Design the cover that closes the front and underside of a prosthetic knee's aluminium head, 2,000 a year; it carries no load but takes knocks, sweat and kneeling on the ground, and it is the face that the wearer sees. Measured from the centre of the head's top, it fits under a 70 mm plate whose underside is 7.5 mm down, flush with a head 42 mm wide, and meets two M3 threads 9 mm ahead of the centre and 8.8 mm to each side, in 10 mm seats 22 mm down. The head's front lies 14.3 mm ahead of the centre and turns through a 15 mm radius into an underside that falls rearward at 27.6 degrees, to a boss of 14.5 mm radius centred 36.5 mm behind and 33 mm down. From 3 mm behind the centre forward, the head's sides curve in on a 55 mm radius. An M8 bolt with a 13 mm head must go in from below on the centre axis, a stop lug 24 mm wide and a moving link need a way through from 12.5 mm behind the centre, and the shin's top lies 61 mm down.

For a glossy, knock-resistant shell I choose ABS, injection moulded in a polished two-plate tool. It opens vertically and parts along the seam with the head, so the visible face has no parting line. The walls are 2.5 mm thick with 1 degree of draft.

The bottom is 55 mm down, 6 mm clear of the shin, and its front rounds in by about 19 mm. A gap of at least 0.2 mm along the seam keeps the shell from bearing on the head.

Two hollow posts reach up to the screw seats. They are 8.4 mm across at the top, and their 6 mm bores swallow the screw heads, which clamp on 2.5 mm of plastic. A 14 mm hole lets the socket bolt in with the cover on, and a 24.4 mm wide opening at the rear clears the link and the lug's sides. Its front corners have a 1 mm radius, which clears the lug's square ones by over 0.2 mm; a 2 mm radius would overlap them by 0.03 mm. Every hole runs in the direction of pull, so the mould needs no slides.

The model, in CadQuery:

```python
"""Kneecap."""

import math
import cadquery as cq

PIVOT_A = cq.Vector(14.5, -21.5)  # head to side links
PIVOT_D = cq.Vector(36.5, -33)  # head to rear link
SIDE = 21  # half the width of head and body
PLATE_THICK = 7.5
BOSS_R = 14.5  # round pivot D
HEAD_FRONT, HEAD_CHIN_R = -14.3, 15
NOSE_FROM = 3
LUG_HALF = 12
KNEECAP_FRONT, KNEECAP_REAR, KNEECAP_BOTTOM = -29.8, 38.5, -55
KNEECAP_ROUND = (21, 6, 11.5, 22.5)  # how far the bottom rounds in at front, side and rear, and how high up that begins
KNEECAP_WALL, KNEECAP_DRAFT, SEAM = 2.5, 1, 0.2
KNEECAP_OPENING = 12.5  # behind this x the stop lug and the rear link pass
KNEECAP_SCREW_AT = [(-9, -8.8), (-9, 8.8)]
POST_TOP = -22
POST_D = 8.4
POST_FILLET = 0.3
POST_BORE = 6
POST_HOLE = 3.4
BOLT_WAY_D = 14  # the socket bolt goes in through it, in whatever length the adapter needs
FAR = 120  # clear of any piece


def polar(radius, angle):
    return cq.Vector(radius * math.cos(math.radians(angle)), radius * math.sin(math.radians(angle)))


def bearing_of(v):
    return math.degrees(math.atan2(v.y, v.x))


def tan(angle):
    return math.tan(math.radians(angle))


def meet(p, p_angle, q, q_angle):
    """Where two lines of a side view cross."""
    u, v = polar(1, p_angle), polar(1, q_angle)
    return p + u * ((q - p).cross(v).z / u.cross(v).z)


CHIN_ANGLE = bearing_of(PIVOT_D - PIVOT_A)  # the head's underside runs parallel to its two pivots


def section(z, front, rear, half, square_front, square_rear, widest):
    """A level outline of four quarters."""
    quarters = []
    for end, square in ((front, square_front), (rear, square_rear)):
        a, b, c = (circle + (1 - circle) * square for circle in (0.331, 0.631, 0.866))
        poles = [(1, 0), (1, a), (c, b), (b, c), (a, 1), (0, 1)]
        for side in (1, -1):
            quarters.append([cq.Vector(widest + (end - widest) * u, side * half * v, z) for u, v in poles])
    outline = [quarters[0], quarters[2][::-1], quarters[3], quarters[1][::-1]]
    return cq.Wire.assembleEdges([cq.Edge.makeBezier(quarter) for quarter in outline])


def kneecap_skin(wall=0.0):
    """The kneecap's outside, or with a wall the room inside it, before the seam is cut."""
    front, side, rear, height = (r - wall for r in KNEECAP_ROUND)
    start = KNEECAP_BOTTOM + KNEECAP_ROUND[3]
    levels = [(start - height * math.sin(math.radians(a)), 1 - math.cos(math.radians(a))) for a in range(84, -1, -7)]
    levels += [(start * (1 - k / 11), 0) for k in range(1, 10)]
    sections = []
    for z, tuck in levels:
        inset = wall + (-PLATE_THICK - z) * tan(KNEECAP_DRAFT)
        sections.append(section(z, KNEECAP_FRONT + inset + front * tuck, KNEECAP_REAR - inset - rear * tuck, SIDE + SEAM - inset - side * tuck, 0, 0.9, NOSE_FROM))
    return cq.Workplane(obj=cq.Solid.makeLoft(sections))


def kneecap_reach():
    """All that lies on the kneecap's side of its seam with the head."""
    top = -PLATE_THICK - SEAM
    chin = PIVOT_D + polar(BOSS_R + SEAM, CHIN_ANGLE - 90)
    middle = PIVOT_D + polar(BOSS_R + SEAM, CHIN_ANGLE / 2 - 90)
    tip = PIVOT_D + polar(BOSS_R + SEAM, -90)
    front = cq.Vector(HEAD_FRONT - 2 * SEAM, top)
    corner = meet(front, 90 + KNEECAP_DRAFT, chin, CHIN_ANGLE)
    return (
        cq.Workplane("XZ", origin=(0, FAR, 0))
        .moveTo(chin.x, chin.y)
        .threePointArc((middle.x, middle.y), (tip.x, tip.y))
        .lineTo(FAR, tip.y)
        .lineTo(FAR, -FAR)
        .lineTo(-FAR, -FAR)
        .lineTo(-FAR, top)
        .lineTo(front.x, front.y)
        .lineTo(corner.x, corner.y)
        .close()
        .extrude(2 * FAR)
        .edges(cq.selectors.NearestToPointSelector((corner.x, 0, corner.y)))
        .fillet(HEAD_CHIN_R)
    )


def screw_cones(diameter, top, height, draft):
    """A cone at each screw, of the given diameter at its top and wider below."""
    cone = cq.Solid.makeCone(diameter / 2 + height * tan(draft), diameter / 2, height)
    return (
        cq.Workplane("XY", origin=(0, 0, top - height))
        .pushPoints(KNEECAP_SCREW_AT)
        .eachpoint(lambda loc: cone.moved(loc), True)
    )


def kneecap_inside():
    """All that lies outside the mould's core: the hollow with its two screw posts, solid."""
    posts = screw_cones(POST_D, POST_TOP, POST_TOP - KNEECAP_BOTTOM + 1, KNEECAP_DRAFT / 2)
    return (
        kneecap_reach()
        .cut(kneecap_skin(KNEECAP_WALL))
        .union(posts)
        .edges()
        .filter(lambda e: all(abs(v.Z - KNEECAP_BOTTOM - KNEECAP_WALL) < 0.5 for v in e.Vertices()))
        .fillet(POST_FILLET)  # floor and the posts' feet
    )


def kneecap_holes():
    """The ways for the two screws and for the socket bolt."""
    bores = screw_cones(POST_BORE, POST_TOP - KNEECAP_WALL, POST_TOP - KNEECAP_BOTTOM, KNEECAP_DRAFT * 0.6)
    screws = (
        cq.Workplane("XY", origin=(0, 0, POST_TOP - KNEECAP_WALL))
        .pushPoints(KNEECAP_SCREW_AT)
        .circle(POST_HOLE / 2)
        .extrude(KNEECAP_WALL)
    )
    bolt_way = (
        cq.Workplane("XY", origin=(0, 0, KNEECAP_BOTTOM - 1))
        .circle(BOLT_WAY_D / 2)
        .extrude(KNEECAP_WALL + 2)
    )
    return bolt_way.union(bores).union(screws)


def kneecap_opening():
    length, width = 2 * BOSS_R, 2 * (LUG_HALF + SEAM)
    grow = SIDE * tan(KNEECAP_DRAFT)
    lower = cq.Sketch().rect(length, width).vertices().fillet(1)  # a 2 mm radius would meet the lug's square corners
    upper = cq.Sketch().rect(length + 2 * grow, width + 2 * grow).vertices().fillet(1 + grow)
    return (
        cq.Workplane("XY", origin=(KNEECAP_OPENING + BOSS_R, 0, KNEECAP_BOTTOM - 1))
        .placeSketch(lower, upper.moved(cq.Location(cq.Vector(0, 0, SIDE))))
        .loft()
    )


def make_kneecap():
    return (
        kneecap_inside()
        .intersect(kneecap_skin())
        .cut(kneecap_holes())
        .cut(kneecap_opening())
    )


result = make_kneecap()
```
